This fence guides a tongue and groove plane along a board and swings half a turn beneath it, so that its working face stands 7.2 mm from the pivot axis for one cut and 15.2 mm for the other. Measured from that axis and down from the plane's soles, it hangs on an M6 x 1 shoulder screw, whose 7.98 mm shank seats 0.15 mm down and whose thread ends 11.65 mm down, and it is locked by a 3.98 mm sprung pin 87 mm ahead, with its tip at rest 3.2 mm down and 3.5 mm of lift; the cutting edges, 24 mm ahead, hang up to 0.4 mm down and must be cleared in the swing. Side pressure is 150 N, beside the edges and 10 mm down, the room is 200 mm long and 22 mm deep, the mass 0.3 kg at most, and 2,000 a year go to damp workshops.

The two face distances add up to a width of 22.4 mm, with the pivot 4 mm off centre. Grey iron, sand cast, gives a stiff bar 186 mm long at low cost; both faces are milled and the rest is japanned.

Its rails stop 1.5 mm below the soles, so they pass under the cutting edges. Only the hub, which meets the screw's shoulder, and the two latch pads rise higher, and both stay clear of the edges.

The latch holes are 4.0 mm across the fence, for little shake, but 4.4 mm along it, so the pin finds both despite small errors in the 87 mm. Beside each, a 40 degree ramp runs down below the resting tip and lifts a pin released too early, if the narrow side leads the swing.

A channel beneath and windows in the 4 mm web bring the mass to about 0.25 kg.

The part in CadQuery (millimetres):

```python
"""Fence. The origin is on the pivot axis, level with the fence's underside; z points up, the plane's soles are at z = 18.5, and the wide side is +y."""

import cadquery as cq

TONGUE = 7.94  # 5/16 inch; also the width of the rib between the cutters
GROOVE = TONGUE + 0.12  # the width of a cutter; the difference is room for glue
CUTTER_Y = (TONGUE + GROOVE) / 2  # also how far the fence's face shifts
DRAFT = 1.5
STOCK = 1.5
FENCE_L, FENCE_W, FENCE_H = 186, 22.4, 17
NARROW = (FENCE_W - CUTTER_Y) / 2
WIDE = FENCE_W - NARROW
FENCE_MID = (WIDE - NARROW) / 2
HOLLOW_W, HOLLOW_Y = 12.5, FENCE_MID + 1  # the wall on the pivot's side is the thicker, and the plane stands on its fence by it
WEB_Z, WEB_T, RECESS_W = 10.5, 4, 15
WINDOW_W, BAR_W, BAR_PITCH, BARS = 11, 5.5, 21.5, 3  # bars between the windows, on each side of the pivot
WINDOWS_FROM, WINDOWS_TO, END_BLOCK = 9, 80.5, 9
REACH = 87  # from the pivot to each latch hole
PAD_D = 10.5
LATCH_SLACK, LATCH_DRILL, LATCH_Z = 0.4, 3.8, 10  # the latch holes are a little long, in line with the fence, so that the pin finds both
HUB_D, HUB_Z, PIVOT_DRILL, PIVOT_TAP = 14, 6.5, 5, 14.5
RAMP_W, RAMP_START, RAMP_ANGLE = 6, 3.5, 40
SOLE = 18.5
PAD_Z, HUB_TOP = SOLE - 0.7, SOLE - 0.15
PIVOT_M = 6
PIN_D = 4
LATCHES = [(REACH, 0), (-REACH, 0)]


def rounded_rect(length, width, radius):
    return cq.Sketch().rect(length, width).vertices().fillet(radius)


def fence_casting():
    """The fence as it is moulded: parted under its web, with stock on both faces and on the pads."""
    top = HUB_TOP + STOCK
    # The "back" plane faces down, so its extrusions narrow towards the sole of the mould
    plan = rounded_rect(FENCE_L, FENCE_W + 2 * STOCK, 3)
    middle = (0, FENCE_MID, WEB_Z)
    fence = cq.Workplane("XY", origin=middle).placeSketch(plan).extrude(FENCE_H - WEB_Z, taper=DRAFT)
    fence = fence.union(cq.Workplane("back", origin=middle).placeSketch(plan).extrude(WEB_Z, taper=DRAFT))

    # Channel beneath, recess on top, windows in the web
    fence = fence.cut(
        cq.Workplane("XY", origin=(0, HOLLOW_Y, 0))
        .rect(FENCE_L + 4, HOLLOW_W + 1)
        .extrude(WEB_Z, taper=3 * DRAFT)
    )
    fence = fence.cut(
        cq.Workplane("back", origin=(0, FENCE_MID, FENCE_H))
        .placeSketch(rounded_rect(FENCE_L - 2 * END_BLOCK, RECESS_W, 2))
        .extrude(FENCE_H - WEB_Z - WEB_T, taper=10)
    )
    ends = [WINDOWS_FROM, *(k * BAR_PITCH + side * BAR_W / 2 for k in range(1, BARS + 1) for side in (-1, 1)), WINDOWS_TO]
    for x0, x1 in zip(ends[::2], ends[1::2]):
        for x in ((x0 + x1) / 2, -(x0 + x1) / 2):
            fence = fence.cut(
                cq.Workplane("back", origin=(x, HOLLOW_Y, WEB_Z + WEB_T))
                .placeSketch(rounded_rect(x1 - x0, WINDOW_W, 2))
                .extrude(WEB_T, taper=2 * DRAFT)
            )

    # Hub and latch pads
    hub = (0, 0, WEB_Z)
    fence = fence.union(cq.Workplane("XY", origin=hub).circle(HUB_D / 2).extrude(top - WEB_Z, taper=DRAFT))
    fence = fence.union(cq.Workplane("back", origin=hub).circle(HUB_D / 2).extrude(WEB_Z - HUB_Z, taper=3 * DRAFT))
    for x, y in LATCHES:
        fence = fence.union(
            cq.Workplane("XY", origin=(x, y, WEB_Z + WEB_T))
            .circle(PAD_D / 2)
            .extrude(top - WEB_Z - WEB_T, taper=DRAFT)
        )

    # Ramps that lead the latch pin up onto the pads
    for end in (1, -1):
        fence = fence.cut(
            cq.Workplane("XY", origin=(end * REACH, -RAMP_START, PAD_Z))
            .transformed(rotate=(RAMP_ANGLE, 0, 0))
            .rect(RAMP_W, 18)
            .extrude(5, taper=-15)
        )
    return fence


fence = fence_casting().intersect(
    cq.Workplane("XY", origin=(0, FENCE_MID, HUB_TOP - 30))
    .box(FENCE_L + 2, FENCE_W, 30, centered=(True, True, False))
)
fence = fence.cut(
    cq.Workplane("XY", origin=(0, 0, PAD_Z))
    .pushPoints(LATCHES)
    .box(PAD_D + 1, PAD_D + 1, 1, centered=(True, True, False))
)
fence = fence.cut(
    cq.Workplane("XY", origin=(0, 0, PAD_Z))
    .pushPoints(LATCHES)
    .slot2D(PIN_D + LATCH_SLACK, PIN_D)
    .extrude(LATCH_Z - PAD_Z)
)
fence = (
    fence.copyWorkplane(cq.Workplane("XY", origin=(0, 0, PAD_Z)))
    .pushPoints(LATCHES)
    .hole(LATCH_DRILL)
)
fence = (
    fence.copyWorkplane(cq.Workplane("XY", origin=(0, 0, HUB_TOP)))
    .pushPoints([(0, 0)])
    .cboreHole(PIVOT_DRILL, PIVOT_M, PIVOT_TAP)
)

result = fence
```
